Design the guide through which seven cables (two of 10 mm, two of 6 and three of 5, in a bundle about 30 mm across) leave a swivelling drive unit. The unit turns 135° each way, so the cables twist and rub here for 4,000 hours a year. The guide sits in a 58.6 mm hole in a 3 mm steel plate and is held from below by a 58 × 2 mm shaft circlip. Above the plate there are 15 mm of free height; below it the surrounding bore is 94 mm wide. We need 400 a year.

Twisting cables need room and no sharp edge. The bore is 51 mm for a 30 mm bundle, which gives the room. Both mouths have a smooth 1.5 mm radius, because a chamfer would leave two corners of 135° at each that would chafe the cables. The outer edge of the top face has a 1 mm radius. The 2 mm wall there has room for both, which take 1.91 mm of it.

A 57.9 mm spigot drops into the plate's hole and a 70 mm rim, 2.5 mm thick, rests on top. From the rim the outside tapers to 55 mm at 10 mm height, inside the 15 mm allowed. Below the plate a groove of 55 mm diameter and 2.15 mm width starts exactly 3 mm under the rim, so the 2 mm circlip holds the collar with 0.15 mm of play. The skirt runs 9 mm down and leaves 3.85 mm of metal beyond the groove. The wall at the groove is 2 mm, ample for cable drag.

Every surface is round about one axis, so the piece is turned from C45 bar. Steel keeps its edges under years of rubbing.

CAD program (CadQuery, mm):

```python
"""Cable collar."""

import cadquery as cq

LEAD = 0.5  # lead-in chamfer of seats, spigots and shaft ends
STAR_T = 3
GUIDE_BORE = 51
GUIDE_D = 70
GUIDE_RIM = 2.5
GUIDE_TOP_D = 55
GUIDE_H = 10
GUIDE_SEAT_D = 58
GUIDE_SKIRT = 9
GUIDE_MOUTH_R = 1.5  # the cables twist and rub over both mouths
GUIDE_EDGE_R = 1  # outer edge of the top face
GUIDE_CLIP_GROOVE_D, GUIDE_CLIP_GROOVE_W = 55, 2.15  # DIN 471, 58 mm

seat_r = (GUIDE_SEAT_D - 0.1) / 2

# half the section, revolved about Z
collar = (
    cq.Workplane("XZ")
    .polyline([
        (GUIDE_BORE / 2, -GUIDE_SKIRT),
        (seat_r - LEAD, -GUIDE_SKIRT),
        (seat_r, -GUIDE_SKIRT + LEAD),
        (seat_r, 0),
        (GUIDE_D / 2, 0),
        (GUIDE_D / 2, GUIDE_RIM),
        (GUIDE_TOP_D / 2, GUIDE_H),
        (GUIDE_BORE / 2, GUIDE_H),
    ])
    .close()
    .revolve(360, (0, 0, 0), (0, 1, 0))
)

# both mouths of the bore, then the outer edge of the top face
collar = collar.edges("%CIRCLE").edges(cq.selectors.RadiusNthSelector(0)).fillet(GUIDE_MOUTH_R)
collar = collar.faces(">Z").edges(cq.selectors.RadiusNthSelector(-1)).fillet(GUIDE_EDGE_R)

# circlip groove
groove = (
    cq.Workplane("XY", origin=(0, 0, -STAR_T - GUIDE_CLIP_GROOVE_W))
    .circle(GUIDE_SEAT_D / 2)
    .circle(GUIDE_CLIP_GROOVE_D / 2)
    .extrude(GUIDE_CLIP_GROOVE_W)
)

result = collar.cut(groove)
```
